This plate closes the centre body of a spraying drone and ties its four arms together from above. Datum: the centre, X to the nose, Y to the left. The arms point at 45, 135, 225 and 315 degrees.

- Each arm has M4 threads 98 and 143 mm out and 4 mm dowels 120 mm out, all 22 mm either side of its axis. It pushes inward with 1.7 kN.
- Spacers with M4 threads: (±66, ±66) and (±46.4, ±116.7).
- Canopy posts, 12 mm, pass through at (±122, ±34).
- The antenna mast stands at (-128, -113.8), on M3 self-clinching studs, pressed into this plate at (-136.5, -105.4) and (-119.5, -122.3).
- A 62 x 44 mm controller at the centre rises 2 mm above the plate. Plugs at (±39, ±39) need access.
- Boxes of up to 30 x 54 mm lie at (±98, 0).
- The canopy leaves 143 mm from the centre, and 157 toward the arms, where 70 mm windows open.
- Wet with spray; 500 a year.

The load lies in the plate's own plane, so a flat 2 mm sheet of 6061-T6 carries it. It is laser cut, which suits an outline with many holes, and anodised against the spray.

The outline is an octagon, 140 mm from the centre to its long sides and 152 to the sides at the arms, so it clears the canopy by 3 mm or more. An octagonal opening, 140 mm across, lets the controller through and gives a hand room at the plugs. The band left round it is 70 mm wide, enough for the two boxes.

Screw holes are 4.5 mm, so the screws only clamp. The dowel holes are 4.05 mm and do the placing. A laser holds only about 0.1 mm, so these and the 3 mm stud holes are drilled and reamed after it. Post holes are 13 mm, half a millimetre clear all round. A 34 mm wide ear reaches out through one arm window to the mast. Its two stud holes fix the antenna's direction.

The part in CadQuery (millimetres):

```python
"""Top plate."""

from math import cos, hypot, radians, sin, sqrt, tan
import cadquery as cq

HEADING = -45
ARM_Z = 484  # arm axes over the floor
CLEAR = {3: 3.4, 4: 4.5, 5: 5.5, 6: 6.6}  # clearance holes
PLATE_T, PLATE_GAP = 2, 44
DECK_LOW = ARM_Z - PLATE_GAP / 2  # top of the bottom plate
BELLY = DECK_LOW - PLATE_T
TOP_FLAT, TOP_ARM = 140, 152
HATCH_FLAT, HATCH_ARM = 70, 78  # opening in the top plate
ROOT_SCREW_OUT, ROOT_SCREW_Y = 143, 22  # the outer pair, along and across the arm
ROOT_SCREW_IN = 98
DOWEL_X = 120
DOWEL_HOLE = 4.05
MAST_R = 171
MAST_Y = 10
MAST_EAR = 34
MAST_STUD = 12
STUD_HOLE = 3
POST_X, POST_Y, POST_D = 122, 34, 12  # canopy posts
SPLAY = 19
LEG_X = 66
SKID_Y = 278
CUSHION_D = 40
SKID_Z = CUSHION_D / 2
LEG_Y = SKID_Y - (BELLY - SKID_Z) * tan(radians(SPLAY))
PILLAR_IN = LEG_X * sqrt(2)  # centre to the spacer on each arm's axis
SOCKET_EAR = ((ROOT_SCREW_OUT - ROOT_SCREW_Y) / sqrt(2) - LEG_X, LEG_Y - (ROOT_SCREW_OUT + ROOT_SCREW_Y) / sqrt(2))


def spun(point, angle):
    a = radians(angle)
    return point[0] * cos(a) - point[1] * sin(a), point[0] * sin(a) + point[1] * cos(a)


def octagon(flat, arm, radius):
    """Long edges square to X and Y, short ones square to the arms."""
    side = arm * sqrt(2) - flat
    points = [spun((flat, y), a) for a in range(0, 360, 90) for y in (-side, side)]
    return cq.Workplane("XY").polyline(points).close().extrude(PLATE_T).edges("|Z").fillet(radius)


ROOT_SCREWS = [(x, y) for x in (ROOT_SCREW_IN, ROOT_SCREW_OUT) for y in (ROOT_SCREW_Y, -ROOT_SCREW_Y)]
ROOT_DOWELS = [(DOWEL_X, y) for y in (ROOT_SCREW_Y, -ROOT_SCREW_Y)]
PLATE_SCREWS, PLATE_DOWELS, TOE_PILLARS = ([spun(p, 90 * k - HEADING) for k in range(4) for p in points] for points in (ROOT_SCREWS, ROOT_DOWELS, [(PILLAR_IN, 0)]))
FREE_PILLARS = [(x * (LEG_X - SOCKET_EAR[0]), y * (LEG_Y - SOCKET_EAR[1])) for x in (1, -1) for y in (1, -1)]
PILLARS = TOE_PILLARS + FREE_PILLARS
POSTS = [(x, y) for x in (POST_X, -POST_X) for y in (POST_Y, -POST_Y)]
MAST_AT = spun((MAST_R, -MAST_Y), 180 - HEADING)
MAST_FOOT = [spun((0, y), -HEADING) for y in (MAST_STUD, -MAST_STUD)]
MAST_STUDS = [(MAST_AT[0] + x, MAST_AT[1] + y) for x, y in MAST_FOOT]
drilled = True

# ear for the antenna
ear = (
    cq.Workplane("XY", origin=(MAST_AT[0], MAST_AT[1], 0))
    .transformed(rotate=(0, 0, 180 - HEADING))
    .center(-15, 0)
    .slot2D(30 + MAST_EAR, MAST_EAR)
    .extrude(PLATE_T)
)

plate = (
    octagon(TOP_FLAT, TOP_ARM, 6)
    .union(ear)
    .edges("|Z")
    .filter(lambda e: 20 < hypot(e.Center().x - MAST_AT[0], e.Center().y - MAST_AT[1]) < 30)
    .fillet(4)
    .cut(octagon(HATCH_FLAT, HATCH_ARM, 10))
)
plate = (
    plate.faces(">Z")
    .workplane(origin=(0, 0, 0))
    .pushPoints(PLATE_SCREWS + PILLARS)
    .hole(CLEAR[4])
    .pushPoints(POSTS)
    .hole(POST_D + 1)
)
if drilled:
    plate = plate.pushPoints(PLATE_DOWELS).hole(DOWEL_HOLE).pushPoints(MAST_STUDS).hole(STUD_HOLE)

result = plate
```
